- Holds a rubber buffer that ends the upward swing of a lever on a training frame.
- It is fixed to the front of a post whose rounded edge has a 20 mm radius. Datum: the foremost line of that edge.
- The lever's face comes to rest 72 mm ahead of the datum, touching the rubber 11 mm below the stem's axis.
- The rubber is 20 mm thick and 30 mm across, with a 12 mm long plug that grips a 26 mm round bore.
- The post starts to bend 20 mm above the stem's axis.
- Worst push: 3.7 kN toward the post, within 10 degrees of the axis.
- Two per frame, 2,000 a year; indoors.

A short round tube gives the plug its bore and carries the push straight into the post. Tube of 30 x 2 mm has the 26 mm bore, matches the rubber's diameter and stays 5 mm below the bend.

In S235 the direct stress is 3,700 / 176 = 21 MPa. The low contact point and slanting push add bending, but the total stays under 100 MPa.

The tube ends 52 mm ahead of the post, which leaves 20 mm for the rubber. The other end is notched with a 40 mm hole saw, so it sits on the rounded edge and can be welded all round. The saw cut comes just short of the notch's thin tips, leaving blunt edges that do not burn away in welding. It is powder coated with the post.

CAD program (CadQuery, mm):

```python
"""Buffer stem. Origin at the centre of the post's edge radius, 20 mm behind the datum; z points forward, x up the post."""

import math
import cadquery as cq


def sin(a): return math.sin(math.radians(a))


def tan(a): return math.tan(math.radians(a))


RAIL_TUBE = (80, 40)
ARM_TUBE = (70, 30)
BUFFER_TUBE = (30, 2)  # diameter, wall
HALF, NOSE = RAIL_TUBE[1] / 2, RAIL_TUBE[0] / 2  # main tube: axis to flat, axis to nose
BEAM_NOSE = ARM_TUBE[0] / 2
BUFFER_NOTCH = 14
PIVOT_Y = -125
PIVOT_Z = 1075
LEVER_PARKED = 81
BUFFER_Z, BUFFER_H, BUFFER_R = 1226, 20, 4

BUFFER_Y = PIVOT_Y + BEAM_NOSE / sin(LEVER_PARKED) - (BUFFER_Z - BUFFER_TUBE[0] / 2 + BUFFER_R - PIVOT_Z) / tan(LEVER_PARKED)
BUFFER_END = -BUFFER_Y - BUFFER_H - (NOSE - HALF)

d, wall = BUFFER_TUBE
notch = cq.Workplane("YZ").circle(HALF).extrude(NOSE, both=True)

result = (
    cq.Workplane("XY", origin=(0, 0, BUFFER_NOTCH))
    .circle(d / 2)
    .circle(d / 2 - wall)
    .extrude(BUFFER_END - BUFFER_NOTCH)
    .cut(notch)
)
```
